One joint keeps 3 m of chlorinated pool water (0.3 bar) out of a box with a battery and motors. A flat plastic lid is screwed down onto the box's flange until the faces touch. The flange has a groove 3.8 mm wide and 2.35 mm deep, whose middle line is a rectangle of 137 × 127 mm with 14.5 mm corners. Design the seal for that groove: 30,000 a year, laid in by hand, for water up to 30 °C and a box that is opened only for repair.

A round cord seals a plain groove with little clamping force, which matters because the screws bite in plastic. At 3 mm it stands 0.65 mm proud and is squeezed by 0.65 / 3 = 22%, enough to follow small waves in moulded faces. Its section of 7.1 mm² fills 79% of the groove's 8.9 mm², so the rubber has room to spread and the lid still closes face to face.

EPDM stands chlorinated water and keeps its spring for years.

I have it pressed as an endless ring in the groove's own shape, about 503 mm round. Cord cut from a roll would be cheaper, but its glued joint is where such seals leak. The shaped corners also let it lie in the groove without being held down. The mould parts at mid-height, so its flash lies on the sides, away from the two sealing bands.

CAD program (build123d, mm):

```python
"""Lid seal."""

from functools import cache
from build123d import *

BOX_X = 68
BOX_Y = 63
BOX_R = 14
CORD_D = 3
GROOVE_OUT = 0.5


def pane(x, y, z, r=0, grow=0):
    """A level rectangle over the spans x and y, with corners of radius r, grown all round."""
    with BuildSketch(Plane.XY.offset(z)) as sketch:
        with Locations((sum(x) / 2, sum(y) / 2)):
            size = abs(x[1] - x[0]) + 2 * grow, abs(y[1] - y[0]) + 2 * grow
            RectangleRounded(*size, r + grow) if r else Rectangle(*size)
    return sketch.sketch.face()


def about(middle, size):
    return middle - size / 2, middle + size / 2


@cache
def make_lid_seal():
    with BuildPart() as seal:
        path = pane(about(0, 2 * BOX_X), about(0, 2 * BOX_Y), 0, BOX_R, GROOVE_OUT).outer_wire()
        with BuildSketch(Plane(path @ 0, z_dir=path % 0)):
            Circle(CORD_D / 2)
        sweep(path=path)
    return seal.part


result = make_lid_seal()
```
